- Closes a micro servo's gear train and mounts the servo. Datum: servo underside, middle of the case.
- Sits at z 15.2 on a section 8 × 23.5 mm, R1 corners, with half-round spigots of radius 3.57 at y −6.3 and 5.85.
- Gear pins, 0.99 mm, y −2.95 and 1.35, end at z 21.9. Their distance scatters by 0.04. The rear one pushes about 90 N sideways.
- Gears, 6.8 across, reach z 17.2 on the front pin, 20.0 on the rear pin and 19.9 on the shaft. Leave 0.1 end play.
- Bearing 4 × 7 × 2, y 5.85, z 20.7 to 22.7: 114 N. A 4 mm shaft passes out.
- Frame: ears 1 mm thick on the mid-plane, 30 over both, 1.6 holes 27 apart at z 17.5; 34 N across one ear.
- Four M1.2 × 12 screws, 2 mm heads, x ±3, y ±10.75, need 2 mm of thread below z 9.0.
- Top face z 23; light, decorative.

The bearing's 7.02 mm seat leaves 0.49 mm of wall in an 8 mm case, and the gear room leaves 0.4 mm. That calls for milling from solid 6061-T6, from four sides because of the ears, then anodising.

The room is stepped, with ceilings at z 17.3 and 20.1, so each gear stack is held down with 0.1 mm of play. The rear pin gets a round 1 mm seat. The front one gets a slot 1.1 mm long on the line of the pins: it absorbs the scatter, while its flanks still take the driving force.

A raised oval thickens the lid over the bearing's outer ring from 0.3 to 0.7 mm. A 5.6 mm hollow above the motor end removes 0.33 g.

Screw heads sit in corner recesses at z 18.7, so the screws reach 2.3 mm below z 9.0, enough for 2 mm of thread. The ears are 4.6 mm tall; 34 N at 1.75 mm from the root bends them to 78 MPa.

The model, in CadQuery:

```python
"""Top case."""

import cadquery as cq

CASE_L, CASE_W, CORNER_R = 23.5, 8, 1
UPPER_SEAM_Z = 15.2
RECESS_Z = 18.7
TOP_Z = 23
OVAL_Z = 23.4
COLLAR_Z = 23.7
RECESS, RECESS_R = 2.3, 1.1
END_BEVEL_L, END_BEVEL_H = 0.7, 0.25
OVAL_L, OVAL_W, OVAL_EDGE = 18.2, 7, 0.15
COLLAR_D, COLLAR_HOLE_D = 5.4, 4.3
LUG_SPAN, LUG_T, LUG_H, LUG_R = 30, 1, 4.6, 1
LUG_PITCH, LUG_HOLE_D, LUG_HOLE_Z = 27, 1.6, UPPER_SEAM_Z + LUG_H / 2
SCREW_HOLE_D = 1.3
SCREW_SPOTS = [(sx * (CASE_W / 2 - CORNER_R), sy * (CASE_L / 2 - CORNER_R)) for sy in (-1, 1) for sx in (-1, 1)]
FACES = (0.5, 0.5, 0.7, 1.6, 2.6)
OUTPUT_Y = 5.85
PIN_CENTRES = 4.3
OUTPUT_CENTRES = 4.5
REAR_PIN_Y = OUTPUT_Y - OUTPUT_CENTRES
FRONT_PIN_Y = REAR_PIN_Y - PIN_CENTRES
DECK_Z, LEVEL_GAP, END_PLAY = 13, 0.2, 0.1
LEVELS = [DECK_Z + LEVEL_GAP * (k + 1) + sum(FACES[:k]) for k in range(5)]  # underside of each wheel, and of the output gear
GEAR_TOP_Z = LEVELS[4] + FACES[4]
TAIL_L = 0.1
PIN_HOLE_D = 1
PIN_DEPTH = 1.7
PIN_L = 10.6
SHIM_T = 0.1
PINION_FEET = [DECK_Z + SHIM_T, DECK_Z + SHIM_T, LEVELS[2] - TAIL_L, LEVELS[3] - TAIL_L]
PINION_HEADS = [PINION_FEET[2], PINION_FEET[3], LEVELS[4] - END_PLAY, GEAR_TOP_Z + END_PLAY]
UPPER_BEARING = (4, 7, 2)
BOND_GAP = 0.02
UPPER_SEAT_D = UPPER_BEARING[1] + BOND_GAP
UPPER_BEARING_Z = 20.7
GEAR_ROOM_W = 7.2
GEAR_ROOM_FRONT_Y, GEAR_ROOM_Z = -6.3, PINION_HEADS[2] + END_PLAY
OUTPUT_ROOM_FRONT_Y, OUTPUT_ROOM_Z = 2.3, PINION_HEADS[3] + END_PLAY
HOLLOW_D, HOLLOW_Y, HOLLOW_Z = 5.6, -6.9, 22.3
RING_RELIEF_D = 5.8
RING_RELIEF_H = 0.1
PIN_SEAT_TOP_Z = DECK_Z - PIN_DEPTH + PIN_L + END_PLAY
PIN_SLOT_L = 1.1  # the cover's front seat takes up 0.05 each way in the pins' distance, and its flanks bear the teeth's driving force
THIN_LEAD_IN = 0.15
SEAT_LEAD_IN = 0.08


def level(z, y=0):
    return cq.Workplane("XY", origin=(0, y, z))


def oval(front_y, rear_y, width, bottom_z, top_z):
    """A round-ended room between two centres on the mid-plane."""
    return (
        level(bottom_z, (front_y + rear_y) / 2)
        .slot2D(rear_y - front_y + width, width, 90)
        .extrude(top_z - bottom_z)
    )


def rim(y, z, reach_x, reach_y):
    """Selects the edges of an opening at one height."""
    return cq.selectors.BoxSelector(
        (-reach_x, y - reach_y, z - 0.05), (reach_x, y + reach_y, z + 0.05), boundingbox=True
    )


recesses = (
    level(RECESS_Z)
    .rarray(CASE_W, CASE_L, 2, 2)
    .rect(2 * RECESS, 2 * RECESS)
    .extrude(TOP_Z - RECESS_Z)
    .edges("|Z")
    .fillet(RECESS_R)
)
end_bevel = (
    cq.Workplane("YZ")
    .polyline([(CASE_L / 2 - END_BEVEL_L, TOP_Z), (CASE_L / 2, TOP_Z - END_BEVEL_H), (CASE_L / 2, TOP_Z)])
    .close()
    .extrude(CASE_W / 2, both=True)
)
case = (
    level(UPPER_SEAM_Z)
    .rect(CASE_W, CASE_L)
    .extrude(TOP_Z - UPPER_SEAM_Z)
    .edges("|Z")
    .fillet(CORNER_R)
    .cut(recesses)
    .cut(end_bevel)
    .cut(end_bevel.mirror("XZ"))
)

# Raised oval, and the collar round the shaft
raised_oval = level(TOP_Z).slot2D(OVAL_L, OVAL_W, 90).extrude(OVAL_Z - TOP_Z).faces(">Z").edges().fillet(OVAL_EDGE)
collar = level(OVAL_Z, OUTPUT_Y).circle(COLLAR_D / 2).extrude(COLLAR_Z - OVAL_Z).faces(">Z").edges().fillet(OVAL_EDGE)
case = case.union(raised_oval).union(collar)

# Mounting lugs on the mid-plane
lug_outline = (
    cq.Sketch()
    .rect(LUG_SPAN, LUG_H)
    .vertices()
    .fillet(LUG_R)
    .reset()
    .push([(-LUG_PITCH / 2, 0), (LUG_PITCH / 2, 0)])
    .circle(LUG_HOLE_D / 2, mode="s")
    .reset()
)
lugs = cq.Workplane("YZ", origin=(0, 0, LUG_HOLE_Z)).placeSketch(lug_outline).extrude(LUG_T / 2, both=True)
case = case.union(lugs)

# Gear rooms, stepped to hold each stack down on its pin
case = (
    case.cut(oval(GEAR_ROOM_FRONT_Y, OUTPUT_Y, GEAR_ROOM_W, UPPER_SEAM_Z, GEAR_ROOM_Z))
    .edges(rim(0, UPPER_SEAM_Z, GEAR_ROOM_W / 2 + 0.1, 10))
    .chamfer(THIN_LEAD_IN)
    .cut(oval(OUTPUT_ROOM_FRONT_Y, OUTPUT_Y, GEAR_ROOM_W, GEAR_ROOM_Z, OUTPUT_ROOM_Z))
    .cut(level(GEAR_ROOM_Z, HOLLOW_Y).circle(HOLLOW_D / 2).extrude(HOLLOW_Z - GEAR_ROOM_Z))
)

# Bearing seat and shaft hole
seat_top = UPPER_BEARING_Z + UPPER_BEARING[2]
seat = (
    cq.Workplane("XZ", origin=(0, OUTPUT_Y, 0))
    .polyline([
        (0, OUTPUT_ROOM_Z),
        (UPPER_SEAT_D / 2 + SEAT_LEAD_IN, OUTPUT_ROOM_Z),
        (UPPER_SEAT_D / 2, OUTPUT_ROOM_Z + SEAT_LEAD_IN),
        (UPPER_SEAT_D / 2, seat_top),
        (RING_RELIEF_D / 2, seat_top),
        (RING_RELIEF_D / 2, seat_top + RING_RELIEF_H),
        (COLLAR_HOLE_D / 2, seat_top + RING_RELIEF_H),
        (COLLAR_HOLE_D / 2, COLLAR_Z),
        (0, COLLAR_Z),
    ])
    .close()
    .revolve(360, (0, 0), (0, 1))
)
case = case.cut(seat)

# Pin seats, a slot and a round one. The cover finds the front pin, the journal, the rear spigot and the rear pin one after the other
case = (
    case.cut(level(GEAR_ROOM_Z, FRONT_PIN_Y).slot2D(PIN_SLOT_L, PIN_HOLE_D, 90).extrude(PIN_SEAT_TOP_Z - GEAR_ROOM_Z))
    .edges(rim(FRONT_PIN_Y, GEAR_ROOM_Z, PIN_SLOT_L / 2 + 0.1, PIN_SLOT_L / 2 + 0.1))
    .chamfer(THIN_LEAD_IN)
    .cut(level(OUTPUT_ROOM_Z, REAR_PIN_Y).circle(PIN_HOLE_D / 2).extrude(PIN_SEAT_TOP_Z - OUTPUT_ROOM_Z))
    .edges(rim(REAR_PIN_Y, OUTPUT_ROOM_Z, PIN_HOLE_D / 2 + 0.1, PIN_HOLE_D / 2 + 0.1))
    .chamfer(THIN_LEAD_IN)
)

screw_holes = level(UPPER_SEAM_Z).pushPoints(SCREW_SPOTS).circle(SCREW_HOLE_D / 2).extrude(TOP_Z - UPPER_SEAM_Z)
result = case.cut(screw_holes)
```
